- Leads the heat of a 48 V motor driver board into the aluminium housing behind it, and insulates the two from each other.
- One pad must suit two housings. Their flat rear faces are 94 mm across with a 51 mm opening, and 78 mm across with a 46 mm opening. An encoder ring turns in the opening.
- Datum: the joint's axis. Below y = −14.5 both housings are cut back 3 mm for soldered pins that stick out of the board.
- The board's back is otherwise flat. Three M2.5 screws on a 60 mm circle, at 90°, 200° and 340°, hold it down.
- Indoors, inside a closed robot joint.
- 900 a year.

The pad should cover the area that both housings share. The smaller housing sets the outside at 78 mm, and the larger opening sets the hole at 51 mm, so neither encoder ring can rub on it.

Below y = −14.5 there is no metal to touch, only pins, so the ring is cut off straight there and becomes a horseshoe. The two lower screw holes still have about 3 mm of pad between them and that edge.

Soft silicone gap filler insulates and follows small unevenness. At 0.5 mm the heat's way through it is short. The three 2.7 mm holes let the board's screws locate the pad, so it needs no adhesive. It is cut by laser from sheet, which needs no die at this volume.

The part in FreeCAD (millimetres):

```python
"""Large thermal pad."""

import math
import FreeCAD as App
import Part
from FreeCAD import Vector

PAD_THICKNESS = 0.5
LARGE_DRIVER = (92, 16, 60, 6)  # outside, cable hole, screw circle, and how far it lies off the axis toward its plugs
BOARD_SCREW_TURNS, BOARD_SCREW_HOLE = (90, 200, 340), 2.7
PIN_RELIEF = (14.5, 3)  # the metal under a large driver is cut back for the pins of its plugs: from the axis, depth
PADS = {LARGE_DRIVER: (78, 51)}  # outside and hole


def circle_of(diameter, turns, z):
    """Places on a screw circle."""
    return [Vector(diameter / 2 * math.cos(math.radians(a)), diameter / 2 * math.sin(math.radians(a)), z)
            for a in turns]


def make_thermal_pad(sizes):
    """It leaves the output encoder's ring free, and the pins of a large driver's plugs."""
    outside, hole = PADS[sizes]
    y = -PIN_RELIEF[0]
    x_outside = math.sqrt((outside / 2) ** 2 - y ** 2)
    x_hole = math.sqrt((hole / 2) ** 2 - y ** 2)
    a, b = Vector(x_outside, y, 0), Vector(-x_outside, y, 0)
    c, d = Vector(-x_hole, y, 0), Vector(x_hole, y, 0)
    outline = Part.Wire([
        Part.Arc(a, Vector(0, outside / 2, 0), b).toShape(),
        Part.LineSegment(b, c).toShape(),
        Part.Arc(c, Vector(0, hole / 2, 0), d).toShape(),
        Part.LineSegment(d, a).toShape(),
    ])
    pad = Part.Face(outline).extrude(Vector(0, 0, PAD_THICKNESS))
    screws = [Part.makeCylinder(BOARD_SCREW_HOLE / 2, PAD_THICKNESS + 2, p)
              for p in circle_of(sizes[2], BOARD_SCREW_TURNS, -1)]
    return pad.cut(screws)


result = make_thermal_pad(LARGE_DRIVER)
Part.show(result)
```
